Design the fixed stop that ends the swivel travel of a large robot arm. It stands in a cast-iron post. Datum is the centre of the post's top face, z up. The post has a bore Ø64, 78 deep, whose floor is open to below through a hole of about Ø32.

A lug on the turning part comes round sideways and strikes from z = 52 upward. Other parts pass over the post at z = 98. A urethane sleeve, bore 50, outside 85 and 76 long, goes over the stop to soften light touches.

The worst case is a runaway at full speed with full load: 4.5 kJ. The stop may bend and be renewed after that, but it must not break off, and lug and post must survive. It sits inside a closed drum, dry and clean. We need 150 a year.

The pin has to absorb energy by bending, so it must be tough rather than hard. I turn it from quenched and tempered 42CrMo4 bar and grind the shank.

The shank is 0.056 mm over the Ø64 bore and is pressed in. A collar Ø72 × 8 stops it at the right height. The wheel cannot grind out a sharp corner between shank and collar, so the shank has a relief groove there, 2.5 wide and 0.3 deep, with a 0.6 mm radius. It also runs 0.2 into the collar's underside, so that the radius clears the edge of the bore by 0.08 and the collar sits down on the post; a radius of 0.8 would touch that edge. Above that the pin is Ø50.8, with a 6 mm fillet at its root, where it bends. The sleeve starts above the fillet and grips by 0.8 mm.

The lug's edge strikes 52 − 8 = 44 mm above the collar. Bar of this size yields at 650 MPa or more, so the pin bends through just above its fillet at 650 × 50.8³ / 6 = 14.2 kN m. The lug strikes 44 − 6 = 38 mm above that section, which takes 14.2 / 0.038 = 374 kN from the lug. Lug and post have to stand at least that, and up to 374 × 1100 / 650 = 633 kN if the bar is at the top of its tensile strength, 1100 MPa. The relief groove reaches 54.5 mm below the lug's edge: 374 kN loads it with 374 × 0.0545 = 20.4 kN m, and its Ø63.5 bends through at 650 × 63.5³ / 6 = 27.7 kN m, so the bend starts above the fillet. At the least yield, a bend of 18° takes 374 × 0.038 × 0.314 = 4.5 kJ; this is to be tested. The top ends at z = 91, 7 below what passes over it, and still gives the lug 39 mm of overlap.

CAD program (build123d, mm):

```python
"""Stop pin."""

import math
from build123d import *

Y = Vector(0, 1, 0)
Z = Vector(0, 0, 1)
CUT = Mode.SUBTRACT
PITCH = {3: 0.5, 4: 0.7, 5: 0.8, 6: 1, 8: 1.25, 10: 1.5, 12: 1.75, 14: 1, 16: 2, 20: 2.5}
PIN_GRIP = 0.028


def point(axis, level, u=0, v=0):
    return Vector(level, u, v) if axis.X else Vector(u, level, v) if axis.Y else Vector(u, v, level)


def polar(r, angle, centre=(0, 0)):
    return centre[0] + r * math.cos(math.radians(angle)), centre[1] + r * math.sin(math.radians(angle))


def oblong(us, vs, r=0):
    return [(us[0], vs[0], r), (us[1], vs[0], r), (us[1], vs[1], r), (us[0], vs[1], r)]


STOP_SEAT_D = 64
STOP_SEAT = 78
STOP_SHANK_R = STOP_SEAT_D / 2 + PIN_GRIP
# Lets the wheel grind the shank right up to the collar, and the collar sit down on the post
STOP_RELIEF = [(STOP_SHANK_R, -2.5), (STOP_SHANK_R - 0.3, -1.4), (STOP_SHANK_R - 0.3, 0.2, 0.6), (32.5, 0.2), (33, 0)]
STOP_PIN = [(0, 3 - STOP_SEAT), (STOP_SEAT_D / 2 - 1, 3 - STOP_SEAT), (STOP_SEAT_D / 2 + PIN_GRIP, 6 - STOP_SEAT), *STOP_RELIEF, (36, 0), (36, 8), (25.4, 8, 6), (25.4, 88), (23, 91), (0, 91)]


def outline(on, corners):
    """A polygon of (u, v) or (u, v, radius) corners."""
    corners = [c for c, before in zip(corners, [corners[-1], *corners]) if math.dist(c[:2], before[:2]) > 1e-6]
    with BuildSketch() as sketch:
        Polygon(*[c[:2] for c in corners], align=None)
        for radius in sorted({c[2] for c in corners if len(c) > 2 and c[2] > 0}):
            fillet([sketch.vertices().sort_by(lambda v, c=c: math.dist((v.X, v.Y), c[:2]))[0] for c in corners if c[2:] == (radius,)], radius)
    return on * sketch.sketch


def turned(axis, profile, centre=(0, 0), mode=Mode.ADD, start=0, arc=360):
    """Revolves (radius, level) corners about an axis."""
    origin, out = point(axis, 0, *centre), point(axis, 0, *polar(1, start))
    return revolve(outline(Plane(origin, out, out.cross(axis)), profile), Axis(origin, -Y if axis.Y else axis), arc, mode=mode)


def drill(*patterns):
    cutters = []
    for holes in patterns:
        steps = [holes.sunk] * bool(holes.sunk) + [(holes.d, holes.depth)] + [(tap_drill(holes.d), holes.depth + holes.spare * PITCH[holes.d]) for _ in range(holes.kind == "tap")]
        tops, tip = [0] + [depth for _, depth in steps], 0.3 * holes.d if holes.d > 20 or holes.pointed else 0
        (mouth, _), *wall = [(d / 2, -z) for (d, depth), top in zip(steps, tops) for z in (top, depth)]
        cutter = turned(Z, [(0, 0), (mouth + holes.edge, 0), (mouth, -holes.edge), *wall, (0, -tops[-1] - tip)], mode=Mode.PRIVATE)
        cutters += [seat * cutter for seat in seats(holes)]
    if cutters:
        add(cutters, mode=CUT)


def tap_drill(size):
    return round(size - PITCH[size] + 0.001, 1)


def seats(holes, grip=0):
    """Where the screws of a pattern bear."""
    return [Plane(mouth + holes.face * grip, z_dir=holes.face).location for mouth in holes.mouths]


def make_turned(profile, *holes, groove=None):
    with BuildPart() as piece:
        turned(Z, profile)
        if groove:
            turned(Z, oblong(*groove), mode=CUT)
        drill(*holes)
    return piece.part


result = make_turned(STOP_PIN)
```
